This cover keeps sun and drizzle off a drone's electronics. Heights are from the lower hub plate's top face, x right, y aft, origin at the hub's centre.

It rests on four pillars at (±99, ±57), tops at 30 mm, tapped M3. Under it must fit:
- the lower plate, x within ±106, y from −180 to 158, 1.9 mm thick, its edge covered
- a satellite receiver, 50 mm across, at y = −120, top at 73 mm
- the autopilot, 44 × 70 mm, central, top at 68 mm
- the upper plate, reaching x = ±104 at 25 to 27 mm

Four arm joints, 30 mm wide, leave at 45° to the axes and fill the height from 0 to 25 mm at 130 mm from the centre. Just outside that, from 132 mm, they rise to 31 mm and carry a latch. A battery 66 mm wide slides out aft below the hub; a swollen one reaches up to −4 mm.

Wind is 10 m/s, plus rotor wash. It comes off for service. 200 a year.

At 200 a year a large thin shell suits vacuum forming over one tool. I use ASA, which stands sunlight, with a 1.5 mm wall. Everything draws upwards, so the steepest walls have 2.5 to 3° of draft.

The shape is a faceted dome on a wider eight-sided tier. The tier covers the hub plate's corners and rests on the four pillars. The dome rises to 84 mm only along the middle, over receiver and autopilot. Facets with 4 and 7 mm edge radii stiffen the thin sheet.

The rim hangs to −8 mm, so it covers the lower plate's edge by 6 mm. Four notches, 32 mm wide and up to 27.4 mm high, clear the arm joints by 1 mm on each side. A 76 mm notch at the tail, up to −2 mm, lets a swollen battery out. The screw holes are 3.8 mm for M3, which allows for shrinkage after forming.

CAD program (CadQuery, mm):

```python
"""Canopy. Heights run from the ground under the drone: the lower hub plate's top face is at 359."""

import math
import cadquery as cq


def sin(degrees):
    return math.sin(math.radians(degrees))


def tan(degrees):
    return math.tan(math.radians(degrees))


def corners(x, y, y0=0):
    return [(-x, y0 - y), (x, y0 - y), (x, y0 + y), (-x, y0 + y)]


ARM_Z = 375
ARM_ANGLES = (225, 315, 45, 135)  # front left, front right, rear right, rear left
JOINT_HALF = 15
ROOT_BOTTOM = -16
ROOT_TOP = 9
SHEET_T = 1.9
LOWER_TOP, UPPER_UNDER = ARM_Z + ROOT_BOTTOM, ARM_Z + ROOT_TOP
UPPER_TOP = UPPER_UNDER + SHEET_T
CANOPY_POST = 30
CANOPY_SCREWS = corners(99, 57)
CANOPY_RIM, CANOPY_WALL, CANOPY_EDGE_R, CANOPY_DRAFT = 351, 1.5, 7, 3
TIER_HALF, TIER_R, TIER_EDGE_R = 110, 132, 4
TIER_TOP = LOWER_TOP + CANOPY_POST + CANOPY_WALL
FLANK_ANGLES = (20, 30, 25, 50)  # from the nose aft
DOME = [(CANOPY_RIM, 186, 38, 118, 89, 80, 142, 165), (399, 183.5, 36, 118, 86.5, 80, 141, 162.5), (426, 168, 30, 110, 75, 82, 133, 152), (443, 130, 20, 87, 57, 80, 110, 129)]
ARM_NOTCH_HALF, ARM_NOTCH_TOP = JOINT_HALF + 1, UPPER_TOP + 0.5
TAIL_NOTCH_Y, TAIL_NOTCH_HALF, TAIL_NOTCH_TOP = 163, 38, 357  # a swollen battery comes out under it


def both_sides(half):
    """The right half of an outline, front to rear, and its mirror image."""
    return half + [(-x, *rest) for x, *rest in reversed(half)]


def faceted(rings):
    """A solid with flat facets through rings of corners, from the bottom up."""
    facets = [(a[k - 1], a[k], b[k], b[k - 1]) for a, b in zip(rings, rings[1:]) for k in range(len(a))]
    faces = [cq.Face.makeFromWires(cq.Wire.makePolygon(facet, close=True)) for facet in (*facets, rings[0][::-1], rings[-1])]
    return cq.Solid.makeSolid(cq.Shell.makeShell(faces))


def dome_ring(z, nose, nose_half, flank, half, side, rear_flank, tail):
    first, second, third, fourth = map(tan, FLANK_ANGLES)
    flank_x, rear_x = nose_half + (nose - flank) * first, half - (rear_flank - side) * third
    ring = [(nose_half, -nose), (flank_x, -flank), (half, (half - flank_x) / second - flank), (half, side), (rear_x, rear_flank), (rear_x - (tail - rear_flank) * fourth, tail)]
    return [(x, y, z) for x, y in both_sides(ring)]


def tier_ring(z):
    inset = (z - CANOPY_RIM) * tan(CANOPY_DRAFT)
    half, diagonal = TIER_HALF - inset, (TIER_R - inset) / sin(45)
    return [(x, y, z) for x, y in both_sides([(diagonal - 138, -138), (half, half - diagonal), (half, diagonal - half), (diagonal - 128, 128)])]


def shrunk(body, inset):
    """The solid inside a wall of the given thickness."""
    wall = body.shell([], -inset, kind="intersection")
    return cq.Solid.makeSolid(min(wall.Shells(), key=lambda shell: shell.Area()))


def canopy_body(inset, skirt):
    """The faceted dome on its eight-sided tier, less inset all round, and carried on down by skirt below the rim."""
    below = [a + (a - b) * skirt / (DOME[1][0] - CANOPY_RIM) for a, b in zip(DOME[0], DOME[1])]
    bodies = []
    for rings, radius in (([dome_ring(*row) for row in (below, *DOME[1:])], CANOPY_EDGE_R), ([tier_ring(CANOPY_RIM - skirt), tier_ring(TIER_TOP)], TIER_EDGE_R)):
        body = faceted(rings)
        body = body.fillet(radius, [edge for edge in body.Edges() if edge.BoundingBox().zmax > CANOPY_RIM])
        bodies.append(shrunk(body, inset) if inset else body)
    return cq.Workplane(obj=bodies[0]).union(cq.Workplane(obj=bodies[1]))


rim = cq.Workplane("XY", origin=(0, 0, CANOPY_RIM))
below_rim = rim.rect(500, 500).extrude(-30)
arm_notches = (
    rim.polarArray(TIER_R, ARM_ANGLES[0], 360, len(ARM_ANGLES))
    .rect(24, 2 * ARM_NOTCH_HALF)
    .extrude(ARM_NOTCH_TOP - CANOPY_RIM)
    .edges("|Z")
    .fillet(5)
)
tail_notch = (
    rim.moveTo(0, TAIL_NOTCH_Y)
    .rect(2 * TAIL_NOTCH_HALF, 24)
    .extrude(TAIL_NOTCH_TOP - CANOPY_RIM)
    .edges("|Z")
    .fillet(5)
)
screw_holes = (
    cq.Workplane("XY", origin=(0, 0, TIER_TOP))
    .pushPoints(CANOPY_SCREWS)
    .circle(3.8 / 2)
    .extrude(-CANOPY_WALL)
)

result = (
    canopy_body(0, 5)
    .cut(canopy_body(CANOPY_WALL, 10))
    .cut(below_rim)
    .cut(arm_notches)
    .cut(tail_notch)
    .cut(screw_holes)
)
```
